This rod pulls on a robot's arm to balance its weight. It slides through an oil seal thousands of times a day.

Datum: the shoulder against which the piston is drawn.
- Piston: 40 mm long, M24 thread, with a 2 mm sealing washer at the shoulder.
- Eye at the other end: M24, its seat 668 mm from the datum.
- Guide bore 36.08 mm; lip seal and wiper for a 36 mm rod. They are passed over the eye's end during assembly.
- Stroke 393 mm.
- Pull up to 82 kN, never a push.
- Both threaded joints are drawn up to 450 N·m, about 110 kN, so the rod must be held against turning without marking its running surface.
- Wood dust outside, oil inside.
- 25 a year.

The weakest sections are the thread reliefs, 19.6 mm across. The 82 kN pull stresses them with 272 MPa and the tightening with 365 MPa, so the rod is 42CrMo4. As it is only pulled, buckling sets no limit.

It starts as bright bar. The ends are turned and threaded M24. The running part, 641 mm long and 35.95 mm across, is ground, hard-chromed and polished for the seal. That length covers the stroke with room for the gland.

The eye must be tightened with a spanner. Flats of 27 mm lie on a neck of 33 mm next to the eye's seat. Because the neck is smaller than the rod, the edges of the flats go through the 36 mm lip without touching it. A 5 mm long cone leads from neck to rod, so it opens the seal gently.

The model, in build123d:

```python
"""Piston rod. z = 0 is its end in the piston; the datum, the piston's shoulder, lies at z = 40, and the eye's end points to +z."""

import math
from dataclasses import dataclass
from build123d import *

X, Y, Z = Vector(1, 0, 0), Vector(0, 1, 0), Vector(0, 0, 1)
CUT = Mode.SUBTRACT
DRILL_POINT = 0.3
LEAD_SLOPE = math.tan(math.radians(30))


def facing(way, x=0, y=0, z=0, across=None):
    """The plane through a point that looks along way."""
    return Plane((x, y, z), x_dir=across or (Y if abs(way.X) > 0.9 else X), z_dir=way)


def square(x0, x1, y0, y1):
    return [(x0, y0), (x1, y0), (x1, y1), (x0, y1)]


@dataclass
class Turned:
    """A turned piece from z = 0 up. Steps are (d, length) or (d, d at the far end, length); grooves, and recesses in the bore (z, width, root d); threads (d, z0, z1); keys (d, z, length)."""
    outer: list
    inner: list = ()
    grooves: list = ()
    threads: list = ()
    keys: list = ()
    edge: float = 0.5
    recesses: list = ()

    @property
    def length(self):
        return sum(step[-1] for step in self.outer)

    def span(self, k):
        start = sum(step[-1] for step in self.outer[:k])
        return start, start + self.outer[k][-1]

    def side(self, steps, out):
        """The (r, z) line of the outside (out 1) or of the bore (-1), every standing edge chamfered."""
        points, z = [], 0
        for k, step in enumerate(steps):
            r0, r1, top = step[0] / 2, step[-2] / 2, z + step[-1]
            drops = (out * (r0 - steps[k - 1][-2] / 2) if k else 99, out * (r1 - steps[k + 1][0] / 2) if k + 1 < len(steps) else 99)
            a, b = (self.edge if drop > self.edge + 0.3 and r0 == r1 else 0 for drop in drops)
            points += [(r0 - out * a, z), (r0, z + a), (r1, top - b), (r1 - out * b, top)]
            z = top
        return list(dict.fromkeys(points))

    @property
    def profile(self):
        bore, depth = self.side(self.inner, -1), sum(step[-1] for step in self.inner)
        if depth < self.length:
            bore = [*bore[:-2], *[(r, depth) for r, _ in bore[-2:-1]], (0, depth), (0, self.length)]
        return self.side(self.outer, 1) + bore[::-1]


MIDDLE = [(0, 0)]
M24_RELIEF = 19.6  # DIN 76 undercut
KEYS = {14: (5, 5, 3), 19: (6, 6, 3.5), 20: (6, 6, 3.5), 28: (5, 5, 3), 32: (10, 8, 5), 40: (12, 8, 5), 50: (14, 9, 5.5)}  # DIN 6885: width, height, depth in the shaft, but for 28 a smaller key than the standard's; this rod has none
ROD_D = 36
ROD_NECK, ROD_FLATS, ROD_FLAT_ZS = 33, 27, (688, 704)  # the flats lie on a neck, and so pass the seal's lip without touching it
ROD_BLANK, PISTON_ROD = (Turned([(24, 40), (d, 641), (d, ROD_NECK, 5), (ROD_NECK, 22), (24, 30)], grooves=[(33, 5, M24_RELIEF), (708, 5, M24_RELIEF)], threads=[(24, 0, 33), (24, 738, 713)])
                         for d in (ROD_D, ROD_D - 0.05))  # ground to f7


def spin(profile, face=Plane.XY, mode=Mode.ADD):
    """Revolves a profile of (r, z) about the face's normal."""
    with BuildSketch(Plane(face.origin, x_dir=face.x_dir, z_dir=-face.y_dir)) as half:
        Polygon(*profile, align=None)
    revolve(half.sketch, Axis(face.origin, face.z_dir), mode=mode)


def disc(d, z0, z1, face=Plane.XY, spots=MIDDLE, mode=Mode.ADD):
    with Locations(*[face.location * Pos(u, v, (z0 + z1) / 2) for u, v in spots]):
        Cylinder(d / 2, abs(z1 - z0), mode=mode)


def block(x0, x1, y0, y1, z0, z1, mode=Mode.ADD):
    with Locations(((x0 + x1) / 2, (y0 + y1) / 2, (z0 + z1) / 2)):
        Box(abs(x1 - x0), abs(y1 - y0), abs(z1 - z0), mode=mode)


def prism(sketch, z0, z1, face=Plane.XY, mode=Mode.ADD):
    extrude(face.offset(z0) * sketch, z1 - z0, dir=face.z_dir, mode=mode)


def hole_profile(h):
    r = h.d / 2
    if h.kind in ("through", "dowel", "nut", "flat", "pocket", "bore"):
        return [(0, 0), *dict.fromkeys([(r + h.lead * LEAD_SLOPE, 0), (r, -h.lead)]), (r, -h.depth), (0, -h.depth)]
    d, end = {"tap": (h.core, h.depth + 2 * h.pitch), "ream": (h.d - 0.4, h.depth + 1), "blind": (h.d, h.depth), "pin": (h.d, h.depth)}[h.kind]
    return [(0, 0), (r, 0), *dict.fromkeys([(r, -h.depth), (d / 2, -h.depth), (d / 2, -end)]), (0, -end - DRILL_POINT * d)]


def drill(*patterns):
    tools = []
    for holes in patterns:
        bit = Solid.revolve(Face(Wire.make_polygon([(r, 0, z) for r, z in hole_profile(holes)])), 360, Axis.Z)
        tools += [bit.moved(place) for place in holes.places()]
    add(tools, mode=CUT)


def key(d, z, length, mode=Mode.ADD):
    """The key in a shaft of d, toward +x; cut, it is its seat."""
    w, h, deep = KEYS[d]
    with BuildSketch() as slot:
        SlotOverall(length, w)
    prism(slot.sketch, d / 2 - deep, d / 2 - deep + h, facing(X, z=z, across=Z), mode)


def make_turned(shape, *holes):
    with BuildPart() as piece:
        spin(shape.profile)
        for z, width, root in shape.grooves:
            spin(square(root / 2, root / 2 + 10, z, z + width), mode=CUT)
        for z, width, root in shape.recesses:
            disc(root, z, z + width, mode=CUT)
        for seat in shape.keys:
            key(*seat, CUT)
        for pattern in holes:
            drill(pattern)
    return piece.part


with BuildPart() as piece:
    add(make_turned(PISTON_ROD))
    for s in (-1, 1):
        block(s * ROD_FLATS / 2, s * ROD_D, -ROD_D, ROD_D, *ROD_FLAT_ZS, CUT)

result = piece.part
```
